- Job: one of two wheels that let one person roll an empty washing machine over tiles.
- Datum: the machine's side wall, on the axle's centre line, 55 mm above the floor. Distances run outward from the wall.
- Axle: a fixed acetal pin, 18 mm in diameter, smooth from 0 to 18.4 mm. A 26 mm head follows, up to 21.2 mm.
- A round cap snaps in over the head. Its skirt ends at 18.1 mm and has a 60.8 mm bead from 19.9 to 20.9 mm. Its 61 mm plate lies from 25.1 to 27.1 mm.
- Room: a wheel arch of 62 mm radius about the axle; nothing beyond 35 mm.
- Load: 250 N standing, with the machine full.
- Wet floors, detergent.
- 400,000 a year.

The axle's height fixes the diameter at 110 mm. I mould the wheel in PP, which runs dry on acetal and doesn't mind detergent.

The hub is 17.4 mm long, which leaves about 1 mm of end play between wall and pin head. Its bore starts at 18.3 mm and opens slightly outward for draft. Averaged over the bore, the load is 250 / (18 × 16.8) = 0.8 MPa.

A solid wheel would sink and cool slowly, so a 2.6 mm web joins hub and rim, with eight ribs behind it. The web sits at the outer end of the hub and forms the floor of the cap's recess. Four catches in that recess, with 59.8 mm across their faces, hold the cap's bead by 0.5 mm a side. A closed lip couldn't be moulded with a plain core: it would be a ring with a square underside, 0.7 mm a side smaller than the recess behind it, and the web, the outer face and the ribs keep the wall from stretching over the steel. So each catch is 10 mm long and midway between two ribs, with a window through the web under it, 12 mm long and from 27 to 30.8 mm off the axis, through which the mould's inner half shapes its underside.

The tread is 13 mm wide, with 100 grooves 0.7 mm deep for grip on wet tiles. Outside it the shoulder is rounded.

The part in CadQuery (millimetres):

```python
"""Wheel. Its axis is z, outward from the rim's inner face, which lies 3.1 mm out from the machine's wall. The hub reaches 2.4 mm further in."""

import math
import cadquery as cq

WHEEL_D = 110
WHEEL_W = 24
RUNNING_PLAY = 0.3
AXLE_D = 18
TREAD_W, TREAD_GROOVES, HUB_CAP_R, WHEEL_WEB_Z = 13, 100, 30.5, 15


def tan(angle):
    return math.tan(math.radians(angle))


def turned(profile):
    """A profile of (radius, z) or (radius, z, corner radius), revolved about the z axis."""
    sketch = cq.Sketch().polygon([c[:2] for c in profile + profile[:1]])
    for u, v, radius in [c for c in profile if len(c) > 2]:
        sketch = sketch.reset().vertices(cq.selectors.NearestToPointSelector((u, v, 0))).fillet(radius)
    return cq.Workplane("XZ").placeSketch(sketch.reset()).revolve(360, (0, 0, 0), (0, 1, 0))


def rib(x0, x1, root_z, tip_z, thick, angle=1):
    """A straight drafted rib along x, from x0 to x1."""
    return (
        cq.Workplane("XY", origin=((x0 + x1) / 2, 0, root_z))
        .rect(x1 - x0, thick)
        .extrude(tip_z - root_z, taper=angle)
    )


def around(body, count, first=0):
    return cq.Workplane("XY").polarArray(0, first, 360, count).eachpoint(lambda loc: body.val().moved(loc))


r, w, bore, seat = WHEEL_D / 2, 2.6, (AXLE_D + RUNNING_PLAY) / 2, HUB_CAP_R + 0.2
groove = cq.Workplane(obj=cq.Solid.extrudeLinear(
    cq.Wire.makePolygon([cq.Vector(r - 0.7, 0, 0), cq.Vector(r + 0.4, -1, 0), cq.Vector(r + 0.4, 1, 0)], close=True),
    [],
    cq.Vector(-TREAD_W * tan(0.7), 0, TREAD_W),
))

wheel = turned([(r, 0), (r - 0.16, TREAD_W), (r - 1.5, TREAD_W), (r - 3, WHEEL_W - 2, 8), (seat + 0.1, WHEEL_W),
                (seat - 0.2, WHEEL_WEB_Z), (bore + 0.2, WHEEL_WEB_Z), (bore, -1.8), (bore + 0.5, -2.4), (bore + w, -2.4),
                (bore + w + 0.3, WHEEL_WEB_Z - w),
                (seat + w - 0.3, WHEEL_WEB_Z - w), (seat + w, WHEEL_W - w - 0.2), (r - 3 - w, WHEEL_W - 2 - w, 5), (r - 1.3 - w, TREAD_W - 1.5),
                (r - w - 0.5, 0)])
within = turned([(bore + 1.5, 0), (r - 1.5, 0), (r - 2.6, TREAD_W), (r - 4.3, WHEEL_W - 3.3, 6.5), (seat + 1.3, WHEEL_W - 1.4), (seat + 1.3, WHEEL_WEB_Z - 1.3),
                 (bore + 1.5, WHEEL_WEB_Z - 1.3)])
wheel = wheel.union(around(within.intersect(rib(bore, bore + r - bore, WHEEL_W, 1, 2.1)), 8))

# Four catches for the cap, and the windows through which the mould's inner half shapes their undersides
catch = turned([(seat - 0.8, 17.5), (seat - 0.8, 19.3), (seat + 0.4, 21.1), (seat + 0.4, 17.5)])
window = turned([(27, 11), (seat + 0.1, 11), (seat, 18), (27.5, 18)])
wheel = wheel.union(around(catch.intersect(rib(25, 35, 17, 22, 10)), 4, 22.5))
wheel = wheel.cut(around(window.intersect(rib(22, 35, 12, 19, 12, 3)), 4, 22.5))
wheel = wheel.cut(around(groove, TREAD_GROOVES, 180 / TREAD_GROOVES))

result = wheel
```
